We need 1,000 sliding jaws a year for a clamping block with two facing jaws, alike but turned by 180 degrees. Datum: centre of the block's underside, jaw open toward +X, moving 7 mm inward.

Guide: channel 40 mm wide, floor Z 40.2; grooves 77.6 mm wide, Z 54.5 to 62.5, their corners rounded by 1 mm; 68 mm wide above; ends at X 70. A wedge pulls with 8.6 kN inward and 4.7 kN down through a T-hook, 23 mm wide and 6.94 mm thick on an 8.5 mm neck. Its closing flank passes X 18.7 at Z 67.2 and leans 23 degrees outward going down. The wedge's 62 mm round foot must pass.

Top jaws, up to 120 mm tall, grip from outside or inside and bring 1.5 mm x 60 degree serration, an 8 mm tongue and M8 rows 48 mm apart, with screws 10 and 20 mm to each side of the tongue. A 27.9 mm strip closes the slot from Z 67.2, held by an M6 screw at X 44.5. A fixed strip spans X ±10.5 above Z 68.8.

Two inductive switches on the block's -Y side, at X ±22.5, Z 57.5, read the ribs: the one at +X reads this jaw's -Y rib for open, the one at -X the other jaw's +Y rib (+Y before that jaw is turned) for 2 to 6 mm of travel. Grease comes up under the ribs at X 44, Y ±28.3.

Every working face slides or carries teeth, so the jaw is milled from 16MnCr5, case-hardened and ground, serration included.

The ribs are 65 mm long and have 0.04 mm of vertical play. Their tops fall by 0.04 mm over the outer 20 mm, or a tall top jaw gripping from inside would load the guide's lips on an edge.

The T-slot is 24 mm wide, with 8.3 mm ledges standing 12.7 mm apart. A 3 mm relief along each ledge's root rounds the corner and lets the wheel run out. The inner end is cut back 62.8 mm wide, parallel to the slot, so that the wedge's foot passes; the ribs' outer parts keep their full length.

Recesses 2.2 mm deep in the ribs give the switches their signals. On the +Y side a 3.8 mm land between two of them marks "clamped". Zigzag grooves spread grease under the ribs, and drillings carry it to the closing flank.

The part in build123d (millimetres):

```python
"""Base jaw."""

from math import atan, cos, degrees, radians, tan
from build123d import *

KEEL_W = 40
RIB_Z = 54.5
RIB_T = 8
PLAY = 0.04  # ground sliding fits
LIFT = 16.5
STROKE = 7
WEDGE_ANGLE = degrees(atan(STROKE / LIFT))
WELL_D = 62
BREAK = 0.3
FOOT_SIDE, FOOT_ROOM_R = 0.4, 1  # the way between the jaws for the wedge's foot, the round middle that runs in the block's well
HOOK_W, LEDGE_GAP, HOOK_T, LEDGE_T = 23, 12.7, 7, 8.3
HOOK_SIDE = 0.5
LEDGE_RELIEF_D, LEDGE_UNDERCUT = 3, 0.2  # rounds the ledges' roots, and the wheel runs out in it
FLANK_X, FLARE, FLARE_ANGLE = 18.7, 6, 30  # the closing flank where it meets the strip; the slot's flared mouth
JAW_END, JAW_L, JAW_W, RIB_W, KEEL_Z = 74.5, 65, 67.6, 77, 40.7
JAW_START = JAW_END - JAW_L
PAD_X, APRON_Z, JAW_TOP = 19, 68.6, 72.7
TOOTH_PITCH, TOOTH_DEPTH, TOOTH_ANGLE = 1.5, 1.05, 60  # ground after hardening; one pitch runs through both pads of a row
CROSS_X, CROSS_W, CROSS_Z = 46.5, 8, 69.5
ROW_Y, HOLE_PITCH, JAW_SINK = 24, 10, (8.6, 1.2)
JAW_THREAD, CROSS_THREAD, STRIP_THREAD = (8, 12, 6.8, 14.5), (6, 8.5, 5, 11), (6, 9.5, 5, 11.5)
RIB_CHAMFER, RELIEF_D = 0.7, 1.5
RIB_EASE, RIB_EASE_L = 0.04, 20  # the ribs' tops fall toward the outer end, so that gripping from inside doesn't load the lips on an edge
ZIGZAG_X, ZIGZAG_STEP, ZIGZAG_LEGS, ZIGZAG_YS, ZIGZAG_W, ZIGZAG_DEPTH = 24, 6, 7, (33.5, 23.5), 2, 0.6  # grease grooves under the ribs; closing, their inner ends feed the wedge's guide
HOOK_RISER_D, HOOK_FEED_Y, HOOK_FEED_Z = 2.2, 28.5, 65  # from them up
HOOK_FEED_D, HOOK_FEED_END, HOOK_FEED_THREAD = 2.5, 8, (3, 4.5)  # and across to the closing flank
FLAG_DEPTH, FLAG_D = 2.2, 6
FLAGS = ((-1, 26.3, 34), (1, 18.5, 21.7), (1, 31.3, 34))  # recesses in the ribs that the switches read: side, from, to
STRIP_W = 28
STRIP_Z = 67.2
STRIP_T = 7
STRIP_SCREW_X = 44.5


def flank_x(n, z):
    """Where the plane that lies n beyond the closing flank passes height z, with the jaws open."""
    return FLANK_X + n / cos(radians(WEDGE_ANGLE)) + (STRIP_Z - z) * STROKE / LIFT


def mirrored(half):
    return [*half, *[(-u, v) for u, v in reversed(half)]]


def facing(origin, normal):
    return Plane(origin, x_dir=(0, 1, 0) if normal[0] else (1, 0, 0), z_dir=normal).location


SIDES = (-1, 1)
JAW_HOLES = [(CROSS_X + k * HOLE_PITCH, s * ROW_Y) for s in SIDES for k in (-2, -1, 1, 2)]
TOOTH_GAP_W = 2 * TOOTH_DEPTH * tan(radians(TOOTH_ANGLE / 2))
TOOTH_LINES = [PAD_X + k * TOOTH_PITCH for k in range(round((JAW_END - PAD_X) / TOOTH_PITCH) + 1)]
TOOTH_GAPS = [x for x in TOOTH_LINES if abs(x - CROSS_X) > (CROSS_W - TOOTH_GAP_W) / 2]
HOOK_FEED_X = flank_x(0, HOOK_FEED_Z)
ZIGZAG = [(HOOK_FEED_X, HOOK_FEED_Y), *[(ZIGZAG_X + k * ZIGZAG_STEP, ZIGZAG_YS[k % 2]) for k in range(ZIGZAG_LEGS + 1)]]
HOOK_FEEDS = [facing((HOOK_FEED_X, s * JAW_W / 2, HOOK_FEED_Z), (0, s, 0)) for s in SIDES]
FLANK = Location((FLANK_X, 0, STRIP_Z), (0, -WEDGE_ANGLE, 0))
LEDGE_RELIEFS = [(LEDGE_RELIEF_D / 2 - LEDGE_UNDERCUT, s * (HOOK_W / 2 + HOOK_SIDE)) for s in SIDES]


def lathe_profile(*points):
    """Half section through the Z axis, from (radius, z) points; a third number rounds that corner."""
    with BuildSketch(Plane.XZ) as profile:
        Polygon(*[p[:2] for p in points], align=None)
        for r, z, radius in (p for p in points if len(p) == 3):
            fillet(profile.vertices().sort_by_distance((r, z))[0], radius)
    return profile.sketch


def drilling(*sizes, mouth=0.0, mouth_angle=90, point=140):
    """What a stepped hole takes away below z = 0: diameter, depth, diameter, depth, ..."""
    steps = list(zip(sizes[::2], sizes[1::2]))
    top = -mouth / tan(radians(mouth_angle / 2))
    points = [(0, 0), (sizes[0] / 2 + mouth, 0)] if mouth else [(0, 0)]
    for d, depth in steps:
        points += [(d / 2, top), (d / 2, -depth)]
        top = -depth
    with BuildPart() as hole:
        revolve(lathe_profile(*points, (0, top - sizes[-2] / 2 * tan(radians(90 - point / 2)))), Axis.Z)
    return hole.part


def drill(places, *sizes, **form):
    cutter = drilling(*sizes, **form)
    with Locations(*places):
        add(cutter, mode=Mode.SUBTRACT)


def from_below(points, z=0):
    return [facing((x, y, z), (0, 0, -1)) for x, y in points]


def track(points, width, plane):
    """What a round cutter sweeps along a line of points."""
    with BuildSketch(plane) as swept:
        for a, b in zip(points, points[1:]):
            SlotCenterPoint((Vector(a) + Vector(b)) / 2, b, width)
    return swept.sketch


def tooth_gaps(plane, places):
    with BuildSketch(plane) as gaps, Locations(*[(u, JAW_TOP) for u in places]):
        Polygon((0, -TOOTH_DEPTH), (TOOTH_GAP_W / 2, 0), (-TOOTH_GAP_W / 2, 0), align=None)
    return gaps.sketch


keel, rib, top, c = (KEEL_W - PLAY) / 2, RIB_W / 2, RIB_Z + RIB_T - PLAY, RIB_CHAMFER
with BuildPart() as jaw:
    with BuildSketch(Plane.YZ.offset(JAW_START)):
        Polygon(*mirrored([(keel - c, KEEL_Z), (keel, KEEL_Z + c), (keel, RIB_Z), (rib - c, RIB_Z), (rib, RIB_Z + c), (rib, top - c),
                           (rib - c, top), (JAW_W / 2, top), (JAW_W / 2, JAW_TOP)]), align=None)
        with Locations(*mirrored([(keel, RIB_Z), (JAW_W / 2, top)])):
            Circle(RELIEF_D / 2, mode=Mode.SUBTRACT)
    extrude(amount=JAW_L)
    for s in SIDES:
        with BuildSketch(Plane.XZ.offset(s * JAW_W / 2)):
            Polygon((JAW_END - RIB_EASE_L, top), (JAW_END, top - RIB_EASE), (JAW_END, top), align=None)
        extrude(amount=s * RIB_T, mode=Mode.SUBTRACT)

    # serration, with the teeth's ends bevelled
    extrude(tooth_gaps(Plane.XZ, TOOTH_GAPS), rib, both=True, mode=Mode.SUBTRACT)
    extrude(tooth_gaps(Plane.YZ, [s * w / 2 for s in SIDES for w in (STRIP_W, JAW_W)]), JAW_END, mode=Mode.SUBTRACT)

    # the apron that runs under the centre strip, cross groove and the strip's seat
    with BuildSketch(Plane.XZ):
        with Locations((PAD_X, APRON_Z)):
            Rectangle(PAD_X, STRIP_T, align=(Align.MAX, Align.MIN))
        with Locations((CROSS_X, CROSS_Z)):
            Rectangle(CROSS_W, STRIP_T, align=(Align.CENTER, Align.MIN))
    extrude(amount=rib, both=True, mode=Mode.SUBTRACT)
    with BuildSketch(Plane.YZ), Locations((0, STRIP_Z)):
        Rectangle(STRIP_W, STRIP_T, align=(Align.CENTER, Align.MIN))
    extrude(amount=JAW_END, mode=Mode.SUBTRACT)

    # the inclined T-slot, and along it from top to keel the way of the wedge's foot; the ribs keep their whole length
    slot, neck, room = HOOK_W / 2 + HOOK_SIDE, LEDGE_GAP / 2, WELL_D / 2 + FOOT_SIDE
    half = [(HOOK_T, slot), (0, slot), (0, neck), (FLARE - LEDGE_T, neck), (-LEDGE_T, neck + FLARE * tan(radians(FLARE_ANGLE))), (-LEDGE_T, room), (-JAW_L, room)]
    with BuildSketch(Plane(FLANK)) as way:
        Polygon(*half, *[(n, -y) for n, y in reversed(half)], align=None)
        fillet([way.vertices().sort_by_distance((-LEDGE_T, s * room))[0] for s in SIDES], FOOT_ROOM_R)
        with Locations(*LEDGE_RELIEFS):
            Circle(LEDGE_RELIEF_D / 2)
    extrude(amount=JAW_L, both=True, mode=Mode.SUBTRACT)

    drill([(x, y, JAW_TOP) for x, y in JAW_HOLES], *JAW_SINK)
    drill([(x, y, JAW_TOP) for x, y in JAW_HOLES], *JAW_THREAD)
    drill([(CROSS_X, s * ROW_Y, CROSS_Z) for s in SIDES], *CROSS_THREAD, mouth=BREAK)
    drill([(STRIP_SCREW_X, 0, STRIP_Z)], *STRIP_THREAD, mouth=BREAK)

    # grease ways, and the switches' recesses
    for s in SIDES:
        extrude(track([(x, s * y) for x, y in ZIGZAG], ZIGZAG_W, Plane.XY.offset(RIB_Z)), ZIGZAG_DEPTH, dir=(0, 0, 1), mode=Mode.SUBTRACT)
    drill(from_below([(HOOK_FEED_X, s * HOOK_FEED_Y) for s in SIDES], RIB_Z), HOOK_RISER_D, HOOK_FEED_Z - RIB_Z)
    drill(HOOK_FEEDS, *HOOK_FEED_THREAD, HOOK_FEED_D, JAW_W / 2 - HOOK_FEED_END, point=118)
    for s, *ends in FLAGS:
        flag = [(x, s * (rib - FLAG_DEPTH + FLAG_D / 2)) for x in ends]
        extrude(track(flag, FLAG_D, Plane.XY.offset(RIB_Z)), RIB_T, dir=(0, 0, 1), mode=Mode.SUBTRACT)

result = jaw.part
```
